The water room of a self-priming pump, open at the back and bolted to a rear cover. Distances run forward from that joint; heights are from the shaft.
- Cover: four M8 bolts on a 170 mm square. Its spigot, 203.8 mm across and 10 mm long, carries a 4 mm O-ring on a 197.2 mm groove floor, to be squeezed 15%.
- It holds a volute 190 mm across. The volute's neck ends at 79.5 mm, 36 mm up, with a 73 x 5 mm O-ring in a 3.5 mm groove, to be squeezed 20%.
- Suction flange: seat at 104.5 mm, 36 mm up, three M8 on a 94 mm circle.
- Discharge elbow: seat 116.5 mm up, centred at 53 mm, four M8 on an 84 mm square.
- Both seats have 3 mm rubber, to be squeezed 0.5 mm.
- A low drain for an M27 x 2 plug with a 24 x 4 mm O-ring.
- Space on top for air to leave the water.
- 4 bar; 20,000 a year.

At this volume a die casting in A380 pays, with one core from the joint and a slide from the top. The drum's wall is 3.5 mm. Being round, it sees only 12 MPa at 4 bar (0.4 x 101.5 / 3.5), so the flat front governs. It is 4.5 mm thick, with eight inside ribs that fan from the port and run down the drum's wall.

The mouth is bored to 204 mm, which leaves 3.4 mm for the cover's ring. The throat's end is faced at 80 mm and leaves 4 mm for the volute's.

Seven collars, 2.5 mm high, stand where the port bolts go. They set the rubber's squeeze, and the bolts clamp metal. Their threads are blind, so no bolt reaches the water.

A square chamber on top parts air from water. The drain sits 80 mm below the shaft, with a 3.4 mm deep gland that squeezes its ring 15%.

The model, in CadQuery:

```python
"""Casing."""

import cadquery as cq
from math import cos, radians, sin, tan

PLUG_D = 27
M8 = 8
M8_CLEAR = 9
M8_DEPTH = 17.5
WALL, DRAFT, CORE_DRAFT = 3.5, 1.5, 3  # die castings
BOWL_R, FRONT_R, FACE_R = 105, 100.5, 84
BOWL_DEPTH, BOWL_STEP, BOWL_BEVEL, FLANGE_T = 100, 28, 10, 8
FLANGE_SIDE, FLANGE_CORNER, CASING_PITCH = 111.5, 136.5, 170
MOUTH_D, MOUTH_L = 204, 11
MOUTH = ((MOUTH_D / 2 + 0.8, 0), (MOUTH_D / 2, 1.8), (MOUTH_D / 2, MOUTH_L), (MOUTH_D / 2 - 2, MOUTH_L + 2))
TOP_W, TOP_Y, TOP_PITCH, TOP_R, TOP_WALL, TOP_FLOOR = 106, 114, 84, 12, 5, 85
CORE_PIN_D, CORE_PIN_DRAFT, CORE_PINS = 6.3, 2.5, (20.5, 20.5, 23, 23)  # thin the top's bosses below their threads
CHAMBER_Y = 68  # lower edge of the separation chamber
SAVER, SAVER_L, SAVER_Y, SAVER_PITCH = (16, 4), 6.5, 102, 99  # metal savers in the joint face
PORT_Y, PORT_PCD, PORT_R, EAR_R = 36, 94, 41, 11
PAD_Z, THROAT_D, THROAT_FACE_D, THROAT_Z, BOSS_D = 102, 72, 86, 80, 17
DRAIN_Y, DRAIN_Z, DRAIN_BOSS_D = -80, 103, 38
FRONT_WALL, FRONT_RIBS = 4.5, (0, 30, 150, 180, 215, 250, 290, 325)  # ribs fan out from the suction port
RIB_EDGE = ((0, THROAT_Z + 2), (88, THROAT_Z + 2, 16), (96, 45))  # radius, z: they turn the corner and run out down the drum's wall
GLAND_D, GLAND_L, PLUG_SEAT_L = 34, 3.4, 16  # squeezes the plug's O-ring by 15%
RIB_T = 4.5
SQUEEZE = 0.5  # of each 3 mm rubber sheet
GASKET_T = 3
STOP_D, STOP_H, TOP_BOSS_D = 13, GASKET_T - SQUEEZE, 18  # collars of the casing stand in both gaskets, so that the bolts clamp metal


def polar(radius, angle):
    return radius * cos(radians(angle)), radius * sin(radians(angle))


def lean(length, angle):
    return abs(length) * tan(radians(angle))


def square(pitch):
    return [(x * pitch / 2, y * pitch / 2) for x, y in ((1, 1), (-1, 1), (-1, -1), (1, -1))]


PORT_HOLES = [polar(PORT_PCD / 2, a) for a in range(30, 360, 120)]


def outline(corners):
    """A polygon; a corner's third number rounds it."""
    shape = cq.Sketch().face(cq.Wire.makePolygon([cq.Vector(*c[:2]) for c in corners], close=True))
    for x, y, *own in corners:
        if own:
            shape = shape.vertices(cq.selectors.NearestToPointSelector((x, y, 0))).fillet(own[0]).reset()
    return shape


def turned(*corners):
    """A solid of revolution about z from (radius, z) corners."""
    return cq.Workplane("XZ").placeSketch(outline(corners)).revolve(360, (0, 0, 0), (0, 1, 0))


def peg(d, z0, z1, draft=0):
    """A round peg, d across at z0, that narrows by its draft toward z1."""
    return turned((0, z0), (d / 2, z0), (d / 2 - lean(z1 - z0, draft), z1), (0, z1))


def prism(shape, z0, z1, slope=0, plane="XY"):
    """A sketch drawn out from z0 to z1, narrowing by its slope."""
    return cq.Workplane(plane).workplane(offset=z0).placeSketch(shape).extrude(z1 - z0, taper=slope)


def blend(body, other, radius):
    """Two bodies joined, with a fillet along the edges where they meet."""
    own = cq.Compound.makeCompound(body.edges().vals() + other.edges().vals())
    return (
        body.union(other)
        .edges()
        .filter(lambda e: cq.Vertex.makeVertex(*e.positionAt(0.5).toTuple()).distance(own) > 0.001)
        .fillet(radius)
    )


def oblong(length, width, radius, inset=0):
    return cq.Sketch().rect(length - 2 * inset, width - 2 * inset).vertices().fillet(radius - inset).reset()


def casing_flange():
    return outline([(*polar(FLANGE_CORNER, a), 13) if a % 90 else (*polar(FLANGE_SIDE, a), 100) for a in range(0, 360, 45)])


def port_flange():
    shape = cq.Sketch().circle(PORT_R).push(PORT_HOLES).circle(EAR_R).reset().clean()
    for a in (18, 42, 138, 162, 258, 282):  # where the ears leave the circle
        corner = cq.selectors.NearestToPointSelector((*polar(PORT_R, a), 0))
        shape = shape.vertices(corner).fillet(14).reset()
    return shape


def top_opening():
    """The opening between the four bolts of the elbow's joint."""
    return (
        oblong(TOP_W, TOP_W, TOP_R, TOP_WALL)
        .push(square(TOP_PITCH))
        .circle(TOP_BOSS_D / 2, mode="s")
        .reset()
        .clean()
        .vertices(">X or <X or >Y or <Y")
        .fillet(1.5)
        .reset()
    )


TOP = cq.Plane(origin=(0, TOP_Y, TOP_W / 2), xDir=(1, 0, 0), normal=(0, 1, 0))  # the elbow's seat on the casing
STOPS = [
    *[cq.Location((x, y + PORT_Y, PAD_Z + STOP_H)) for x, y in PORT_HOLES],
    *[TOP.location * cq.Location((x, y, STOP_H)) for x, y in square(TOP_PITCH)],
]


def bowl(wall=0):
    """The casing's drum, or with a wall the room in it."""
    r, step, front = BOWL_R - wall, BOWL_R - wall - lean(BOWL_STEP, DRAFT), BOWL_DEPTH - FRONT_WALL * wall / WALL
    return turned((0, 0), (r, 0), (step, BOWL_STEP, 4), (step - 1.5, BOWL_STEP + 3, 4), (FRONT_R - wall, front - BOWL_BEVEL + wall / 2, 8 - wall),
                  (FACE_R - wall / 3, front, 8 - wall), (0, front))


def chamber(wall=0):
    """The separation chamber, stepped out over the drum's front, or with a wall the room in it."""
    back, half, corner = TOP_W / 2, TOP_W / 2 - wall, TOP_R - wall
    sides = outline([(half + 1, back), (-half - 1, back), (0.5 - half, -half, corner), (half - 0.5, -half, corner)])
    floor = oblong(TOP_W + 6, 2 * (TOP_Y - CHAMBER_Y), 14, wall)
    step = outline([(0, BOWL_DEPTH), (TOP_FLOOR - 5, BOWL_DEPTH, 3), (TOP_FLOOR + 1, TOP_W), (0, TOP_W)])
    return (
        prism(sides, -back, 0, plane=TOP)
        .intersect(prism(floor, 0, TOP_W, 1).translate((0, TOP_Y, 0)))
        .cut(cq.Workplane("YZ", origin=(0, wall / 2, -wall)).placeSketch(step).extrude(TOP_W, both=True))
    )


def casing_core():
    """The room that is cored from the joint."""
    return bowl(WALL).union(chamber(WALL).intersect(peg(MOUTH_D - 2, 0, TOP_W, 1)))


def chamber_core():
    """The room that is cored from the top; it leaves a ring round the O-ring's bore."""
    r = MOUTH_D / 2
    band = turned((0, 0), (r + WALL, 0), (r + WALL, MOUTH_L + 4), (r - WALL, MOUTH_L + 7), (0, MOUTH_L + 7))
    return prism(top_opening(), 0, TOP_FLOOR - TOP_Y, DRAFT, TOP).cut(band)


def rib(r0, r1, z0, z1, slope=DRAFT):
    """A rib along x, rooted at z0."""
    return prism(outline([(r0, -RIB_T / 2), (r1, -RIB_T / 2), (r1, RIB_T / 2), (r0, RIB_T / 2)]), z0, z1, slope)


def plug_seat():
    """O-ring gland and thread, below z = 0."""
    return peg(GLAND_D, 0, -GLAND_L).union(peg(PLUG_D, 0, -PLUG_SEAT_L))


inside = BOWL_DEPTH - WALL / 2
drum = blend(bowl(), chamber(), 1)

ribs = cq.Workplane()
for a in FRONT_RIBS:
    ribs = ribs.union(
        rib(THROAT_D / 2 + 2, 2 * BOWL_R, inside, BOWL_STEP, 1).rotate((0, 0, 0), (0, 0, 1), a).translate((0, PORT_Y, 0))
    )
ribs = ribs.intersect(bowl(WALL / 2)).cut(turned(*RIB_EDGE, (BOWL_R, RIB_EDGE[-1][1]), (BOWL_R, 0), (0, 0)))

casing = prism(casing_flange(), 0, FLANGE_T, CORE_DRAFT).faces(">Z").edges().fillet(2)
casing = blend(casing, bowl(), 2.5)
casing = (
    casing.union(drum)
    .cut(chamber_core())
    .union(prism(port_flange(), inside, PAD_Z, 10).translate((0, PORT_Y, 0)))
    .union(peg(DRAIN_BOSS_D, DRAIN_Z, DRAIN_Z - PLUG_SEAT_L, -DRAFT).translate((0, DRAIN_Y, 0)))
    .cut(casing_core())
)
casing = blend(casing, ribs, 1.5)

# throat, on whose end the volute seals, and blind bolt bosses
casing = casing.union(peg(THROAT_FACE_D, THROAT_Z, inside, -DRAFT).translate((0, PORT_Y, 0)))
for x, y in PORT_HOLES:
    casing = casing.union(peg(BOSS_D, inside, THROAT_Z + 3, CORE_DRAFT).translate((x, y + PORT_Y, 0)))
casing = casing.cut(peg(THROAT_D, THROAT_Z, PAD_Z, DRAFT).translate((0, PORT_Y, 0)))

casing = (
    casing.union(peg(PLUG_D + 8, DRAIN_Z - PLUG_SEAT_L, inside, -CORE_DRAFT).translate((0, DRAIN_Y, 0)))
    .cut(plug_seat().translate((0, DRAIN_Y, DRAIN_Z)))
    .cut(turned((0, 0), *MOUTH, (0, MOUTH[-1][1])))
    .cut(
        cq.Workplane(origin=(0, SAVER_Y, 0))
        .rarray(SAVER_PITCH, 1, 2, 1)
        .slot2D(*SAVER, 90)
        .extrude(SAVER_L, taper=5)
    )
    .cut(cq.Workplane().pushPoints(square(CASING_PITCH)).circle(M8_CLEAR / 2).extrude(FLANGE_T))
)

for stop in STOPS:
    casing = casing.union(peg(STOP_D, 0, -STOP_H).val().moved(stop))
    casing = casing.cut(peg(M8, 0, -M8_DEPTH).val().moved(stop))
for stop, depth in zip(STOPS[3:], CORE_PINS):
    casing = casing.cut(peg(CORE_PIN_D, 0, -depth, CORE_PIN_DRAFT).val().moved(stop))

result = casing
```
